At the top of the rover's mast a servo turns the camera head. This part carries the servo and closes the mast, a square tube 50 mm outside and 46 mm inside. The tube's axis is the datum; left is minus.

The servo stands on top, 40 mm across, with four M3 threads in its back on a 32 mm circle, at 45° to the tube's sides. Two plugs point down from it, 6.4 mm thick and 7.5 mm either side of the axis. They must reach into the tube.

Inside the tube, against its left wall, hangs a bar 30 × 8 mm that is screwed to the mast. It has two M4 threads in its top end, at ±9 mm fore and aft and 19 mm to the left, and holds your part down.

The head weighs about 0.9 kg, jolts reach 3 g, and the servo gives up to 4 N m. Outdoors. Two a year.

A flat square covers the tube exactly: 50 × 50 mm with 2 mm corners. For two a year it is cut by laser from 5 mm 6061, drilled in a jig and anodised.

The plugs need 15 + 6.4 = 21.4 mm, so the middle hole is 24 mm. That still leaves 2.3 mm of metal to the servo's four 3.4 mm screw holes.

The two M4 screws go down into the bar from above, and the servo's 40 mm body covers part of their heads. They are therefore countersunk flush. The countersink is about 2.2 mm deep, and 5 mm of plate leaves 2.8 mm under it.

The M3 screws come up from below. Their heads stay inside the tube and pass the bar by about 1 mm, so servo, plate and bar can be put together on the bench and lowered into the mast as one.

CAD program (CadQuery, mm):

```python
"""Pan plate."""

import cadquery as cq

CLEAR = {3: 3.4, 4: 4.5, 5: 5.5, 6: 6.6, 8: 9, 10: 11}  # ISO 273 clearance holes
SUNK_HEAD = {3: (6.72, 1.86, 2), 4: (8.96, 2.48, 2.5), 5: (11.2, 3.1, 3)}  # ISO 10642
MAST_W = 50
MAST_WALL = 2
STEM_T = 8
STEM_SCREW_X = 9
PAN_PLATE_T = 5
SMALL_SERVO = dict(d=40, length=42, pcd=32, flange=24, stand=4, flange_pcd=16, flange_screw=3, pin=(2, 2.5), bore=7, plug=(6.4, 10, 7.5))
SERVO_WAY = 24

MAST_BORE = MAST_W - 2 * MAST_WALL
STEM_Y = STEM_T / 2 - MAST_BORE / 2
STEM_SCREWS = [(a * STEM_SCREW_X, STEM_Y) for a in (-1, 1)]

result = (
    cq.Workplane("XY")
    .box(MAST_W, MAST_W, PAN_PLATE_T, centered=(True, True, False))
    .edges("|Z")
    .fillet(2)
    .faces(">Z")
    .workplane(origin=(0, 0, PAN_PLATE_T))
    .hole(SERVO_WAY)
    .polarArray(SMALL_SERVO["pcd"] / 2, 45, 360, 4)
    .hole(CLEAR[3])
    .pushPoints(STEM_SCREWS)
    .cskHole(CLEAR[4], SUNK_HEAD[4][0], 90)
)
```
